- Locates a car body on a carrier's support block and bears its weight there.
- Body: a 20.5 mm hole in floor sheet up to 4 mm thick, lowered from above, up to 8 mm off centre.
- Block: aluminium, with a reamed 16 mm bore from its top face. Another pin comes up from below, so only the upper 60 mm is free.
- The sheet must rest on steel, not on the block's paint.
- Weight: 5 kN a pin, 10 kN if the body rocks.
- Side load: 3.8 kN if one pin takes a whole emergency stop.
- The tip may reach 65 mm above the block.
- Painted sheet scrapes over it for years of shifts. 480 a year.

Wear and the side load both point to 42CrMo4, turned, hardened to 54 HRC above the collar, and ground.

The working part is 20 mm in diameter, for 0.25 mm of play all round. Its last 18 mm taper almost to a point, so it enters the hole from 10 mm aside. The tip stands 57 mm above the block.

A collar, 32 mm across and 3 mm high, carries the sheet. At 10 kN it presses on the sheet with 21 MPa and on the aluminium below with 17 MPa.

The shank is 30 mm long and ground to 16.04 mm, a press fit in the bore. An emergency stop pushes about 5 mm above the block: 3.8 kN x 5 mm = 19 N m, or 47 MPa in the 16 mm section. A chamfer at its foot starts it straight.

The part in CadQuery (millimetres):

```python
"""Body pin."""

import cadquery as cq

SADDLE = (208, 100, 77)
SADDLE_Z = 505
HEAD_ARM = (345, 120, 20)
HEAD_ARM_Z = SADDLE_Z + SADDLE[2]
BLOCK = (75, 120, 82)
PIN_TIP_Z = 742
BLOCK_Z, BLOCK_SHIM = HEAD_ARM_Z + HEAD_ARM[2], 1  # the shim sets the block's height
BLOCK_TOP = BLOCK_Z + BLOCK_SHIM + BLOCK[2]
PIN_SEAT = 30
BODY_PIN_H = PIN_TIP_Z - BLOCK_TOP
BODY_PIN_TOP = [(0.2, BODY_PIN_H), (1, BODY_PIN_H - 0.6), (10, BODY_PIN_H - 18), (10, 3), (16, 3), (16, 0)]
BODY_PIN_SHANK = [(7, -PIN_SEAT), (8.02, 1 - PIN_SEAT), (8.02, 0)]
profile = [(0, BODY_PIN_H), *BODY_PIN_TOP, *BODY_PIN_SHANK[::-1], (0, -PIN_SEAT)]

result = cq.Workplane("XZ").polyline(profile).close().revolve(360, (0, 0), (0, 1))
```
